Heights count from the seat on the motor's rear bracket, radii from the shaft axis.

- Keeps dusty, misty cooling air off a toothed ring and its pickup.
- To be covered: shaft end up to 12 high; pickup and its screws out to radius 72.5 and up to 17 high.
- Seat: flat iron land from radius 87.5 to 100, with four M4 threads on radius 93 at 45 degrees.
- Inside the land lies a foam ring, radius 80 to 87, that the cover must press flush with the land.
- Behind, a fan turns from height 74 on.
- No load but the air stream; opened when the sensor or a bearing is changed.
- 2,000 a year.

A shallow round pan with a flange is a natural job for one drawing stroke, so I make it from 1 mm DC01, trimmed, pierced and zinc plated. Turning it from solid would waste nearly all the metal.

The pan is 152 across and 23 high outside. Inside, that leaves about 2.5 mm round the pickup and 5 above its screws. The bends have an inside radius of 4, so the sheet draws without tearing.

The flange is flat from radius 80, just where the foam begins, and runs to 99, inside the land's edge. It comes to rest on iron, so the screws can't crush the foam or bow the flange between them. Four holes of 4.5 take the M4 screws.

The model, in FreeCAD:

```python
"""Sensor cover."""

import math
import FreeCAD as App
import Part
from FreeCAD import Vector

CLEARANCE = {3: 3.4, 4: 4.5, 5: 5.5, 6: 6.6, 8: 9, 10: 11}
CORNERS = (45, 135, 225, 315)
COVER_SHEET = 1
COVER_R = 76
COVER_HEIGHT = 23
COVER_BEND = 4
COVER_FLANGE_R = 99
COVER_SCREW_R = 93


def polar(radius, angle):
    return radius * math.cos(math.radians(angle)), radius * math.sin(math.radians(angle))


COVER_SCREWS = [polar(COVER_SCREW_R, a) for a in CORNERS]


def outline(points):
    """A polygon through (x, y) or (x, y, corner radius)."""
    corners = [Vector(p[0], p[1], 0) for p in points]
    count = len(points)
    starts, ends, arcs = [], [], []
    for i, corner in enumerate(corners):
        start, end, arc = corner, corner, None
        if len(points[i]) == 3:
            radius = points[i][2]
            back = (corners[i - 1] - corner).normalize()
            ahead = (corners[(i + 1) % count] - corner).normalize()
            half = back.getAngle(ahead) / 2
            setback = radius / math.tan(half)
            start = corner + back * setback
            end = corner + ahead * setback
            middle = corner + (back + ahead).normalize() * (radius / math.sin(half) - radius)
            arc = Part.Arc(start, middle, end).toShape()
        starts.append(start)
        ends.append(end)
        arcs.append(arc)
    edges = []
    for i in range(count):
        if arcs[i]:
            edges.append(arcs[i])
        edges.append(Part.LineSegment(ends[i], starts[(i + 1) % count]).toShape())
    return Part.Face(Part.Wire(edges))


def section(points):
    """Half a section through (radius, station), to revolve about Z."""
    return outline(points).rotated(Vector(0, 0, 0), Vector(1, 0, 0), 90)


def cover_faces(flange=COVER_FLANGE_R):
    """Inside and outside of the sensor cover as (radius, height), from the axis outward."""
    inside = [(0, COVER_HEIGHT - COVER_SHEET), (COVER_R - COVER_SHEET, COVER_HEIGHT - COVER_SHEET, COVER_BEND), (COVER_R - COVER_SHEET, 0, COVER_BEND + COVER_SHEET), (flange, 0)]
    outside = [(0, COVER_HEIGHT), (COVER_R, COVER_HEIGHT, COVER_BEND + COVER_SHEET), (COVER_R, COVER_SHEET, COVER_BEND), (flange, COVER_SHEET)]
    return inside, outside


inside, outside = cover_faces()
part = section(inside + outside[::-1]).revolve(Vector(0, 0, 0), Vector(0, 0, 1), 360)
holes = [Part.makeCylinder(CLEARANCE[4] / 2, 3 * COVER_SHEET, Vector(x, y, -COVER_SHEET)) for x, y in COVER_SCREWS]

result = part.cut(holes)
Part.show(result)
```
